Two identical compound gears, so 400,000 a year, sit one after the other in a micro servo's train, each on a fixed 0.8 mm steel pin, each reducing 32:10 from a 10-tooth pinion (module 0.2, shift +0.35) to a 32-tooth wheel (shift −0.35), with 4.2 mm centres at both meshes. From the gear's lower face, the driving pinion covers −0.3 to 0.9 mm, the driven wheel lies between 1.1 and 2.0, and the next piece on the pin begins at 2.2; the gear room is 7.1 mm wide. In the harder of the two places the outgoing mesh carries 7 N at stall in both directions, in grease, and every tenth of a gram counts.

Seven newtons on 0.9 mm of a module 0.2 tooth, with a form factor of about 0.3, is some 130 MPa at the root, too much for nylon. I choose 42CrMo4 moulded from powder, wheel and pinion together, because a hob could not cut a pinion hard against its wheel. The bore is reamed to 0.82 mm and the gear hardened to 46 HRC for its flanks.

The wheel is 6.66 mm over the tips and only 0.6 wide, as it carries less than a third of the pinion's force. Three curved windows between radii 1.3 and 2.3 mm lighten it and leave spokes 0.55 mm wide at their narrowest. The hub stays just wider than the pinion's tips, so the pinion stands on solid metal.

A 1.6 mm collar ends the gear at 2.1 mm and takes the thrust instead of the teeth.

The model, in CadQuery:

```python
"""Middle gear."""

import math
import cadquery as cq

LEAD_IN = 0.15
PINION, WHEEL = (0.2, 10, 0.35), (0.2, 32, -0.35)
PRESSURE_ANGLE = 20
BACKLASH = 0.03
GEAR_BORE_D = 0.82
MIDDLE_WHEEL_W, GEAR_L = 0.6, 2.1
THRUST_D, THRUST_H = 1.6, 0.1  # a plain collar on each pinion, so that nothing runs on the ends of its teeth
WINDOWS, WINDOW_R, SPOKE_W = 3, 2.3, 0.6  # lighten the steel wheels
MIDDLE_HUB_R = 1.3


def tip_d(gear):
    module, teeth, shift = gear
    return module * (teeth + 2 + 2 * shift)


def root_d(gear):
    module, teeth, shift = gear
    return module * (teeth - 2.5 + 2 * shift)


def polar(radius, degrees):
    return radius * math.cos(math.radians(degrees)), radius * math.sin(math.radians(degrees))


def teeth_plan(gear, backlash=0):
    """An involute spur gear's outline, with a tooth on +X."""
    module, teeth, shift = gear
    alpha = math.radians(PRESSURE_ANGLE)
    base_r, root_r, tip_r = module * teeth / 2 * math.cos(alpha), root_d(gear) / 2, tip_d(gear) / 2
    on_pitch = (math.pi / 2 + 2 * shift * math.tan(alpha) - backlash / module) / teeth

    def half(radius):
        roll = math.acos(min(base_r / radius, 1))
        return math.degrees(on_pitch + math.tan(alpha) - alpha - math.tan(roll) + roll)

    radii, pitch = [root_r, (root_r + tip_r) / 2, tip_r], 360 / teeth
    plan = cq.Workplane("XY").moveTo(*polar(root_r, -half(root_r)))
    for k in range(teeth):
        middle = k * pitch
        rising = [polar(r, middle - half(r)) for r in radii]
        falling = [polar(r, middle + half(r)) for r in reversed(radii)]
        plan = (
            plan.threePointArc(rising[1], rising[2])
            .threePointArc(polar(tip_r, middle), falling[0])
            .threePointArc(falling[1], falling[2])
            .threePointArc(polar(root_r, middle + pitch / 2), polar(root_r, middle + pitch - half(root_r)))
        )
    return plan.close()


gear = (
    teeth_plan(WHEEL, BACKLASH)
    .extrude(MIDDLE_WHEEL_W)
    .rotate((0, 0, 0), (0, 0, 1), 180 + 180 / WHEEL[1])
)

middle_r, window_w = (MIDDLE_HUB_R + WINDOW_R) / 2, WINDOW_R - MIDDLE_HUB_R
span = 360 / WINDOWS - math.degrees((window_w + SPOKE_W) / middle_r)
middle = 180 / WINDOWS
start, end = middle - span / 2, middle + span / 2
window = (
    cq.Workplane("XY")
    .moveTo(*polar(WINDOW_R, start))
    .threePointArc(polar(WINDOW_R, middle), polar(WINDOW_R, end))
    .tangentArcPoint(polar(MIDDLE_HUB_R, end), relative=False)
    .threePointArc(polar(MIDDLE_HUB_R, middle), polar(MIDDLE_HUB_R, start))
    .tangentArcPoint(polar(WINDOW_R, start), relative=False)
    .close()
    .extrude(MIDDLE_WHEEL_W)
)
for k in range(WINDOWS):
    gear = gear.cut(window.rotate((0, 0, 0), (0, 0, 1), k * 360 / WINDOWS))

gear = (
    gear.union(teeth_plan(PINION).extrude(GEAR_L - THRUST_H))
    .union(cq.Workplane("XY").circle(THRUST_D / 2).extrude(GEAR_L))
    .faces(">Z")
    .workplane(origin=(0, 0, 0))
    .hole(GEAR_BORE_D)
)

# a lead-in at the lower mouth of the bore
result = gear.edges(cq.selectors.NearestToPointSelector((0, 0, 0))).chamfer(LEAD_IN)
```
